For a pipetting robot: a rack that holds 24 open 1.5 ml tubes. Datum: centre of the plane on which it rests; Z up.

- It rests on a stand between pins, and must have the standard foot of 85.48 × 127.76 mm (long side Y). The stand is open inside, 80 × 120 mm, for 33 mm down.
- Tubes have a 10.8 mm body and hang by a 13 mm rim, with 38 mm below it. The rims' undersides must be at Z 26, where the pipette expects them.
- The pipette's cones are 9 mm apart along X; every second one serves a tube.
- Beside each tube, 6.5 mm to −X and 5.8 mm to −Y of its axis, a 2.5 mm grooved steel pin, 20 mm long, stands 14 mm proud and keeps the open cap from swinging back.
- Loaded racks are also put down on a bench, and the tubes must not touch it.
- Wiped with 70% ethanol; 200 a year.

Every second cone means 18 mm between tubes, which gives four across and six along: 24.

I mill the rack from black acetal. It cuts cleanly, stands ethanol, and grips a pressed pin. At 200 a year a mould isn't worth having.

The upper block has the standard foot's outline and is 26 mm high, which puts the rims at their level. Tubes reach 38 mm below that, so on a bench they would strike first. A second block, 76 × 116 mm, goes 14 mm further down. It makes 40 mm in all, keeps the tubes 2 mm off the bench, and hangs inside the stand with 2 mm to spare on each side.

The tube holes are 11.2 mm, right through so that they drain and wipe out, with a small countersink to lead the tube in. At least 5 mm of wall is left round them in the lower block. The pin holes are 2.45 mm and 6 mm deep.

The model, in CadQuery:

```python
"""Tube rack."""

import cadquery as cq

SBS_W = 85.48
SBS_L = 127.76
SBS_R = 3.2
ADAPTER_BORE = (80, 120)
PIN_D = 2.5
PIN_DEEP = 6
RACK_H = 26
RACK_FOOT = 14
TUBE_PITCH = 18
TUBE_HOLE = 11.2


def slab(w, l, r, zs):
    return (
        cq.Workplane("XY", origin=(0, 0, zs[0]))
        .rect(w, l)
        .extrude(zs[1] - zs[0])
        .edges("|Z")
        .fillet(r)
    )


plate = slab(SBS_W, SBS_L, SBS_R, (0, RACK_H))  # SBS plate
foot = slab(*[size - 4 for size in ADAPTER_BORE], 5, (-RACK_FOOT, 0))  # hangs inside the adapter; on a bench it keeps the tubes clear

result = (
    plate.union(foot)
    # for 1.5 ml tubes
    .faces(">Z")
    .workplane(origin=(0, 0, RACK_H))
    .rarray(TUBE_PITCH, TUBE_PITCH, 4, 6)
    .cskHole(TUBE_HOLE, TUBE_HOLE + 1, 90)
    # cap pins
    .faces(">Z")
    .workplane(origin=(-6.5, -5.8, RACK_H))
    .rarray(TUBE_PITCH, TUBE_PITCH, 4, 6)
    .hole(PIN_D - 0.05, PIN_DEEP)
)
```
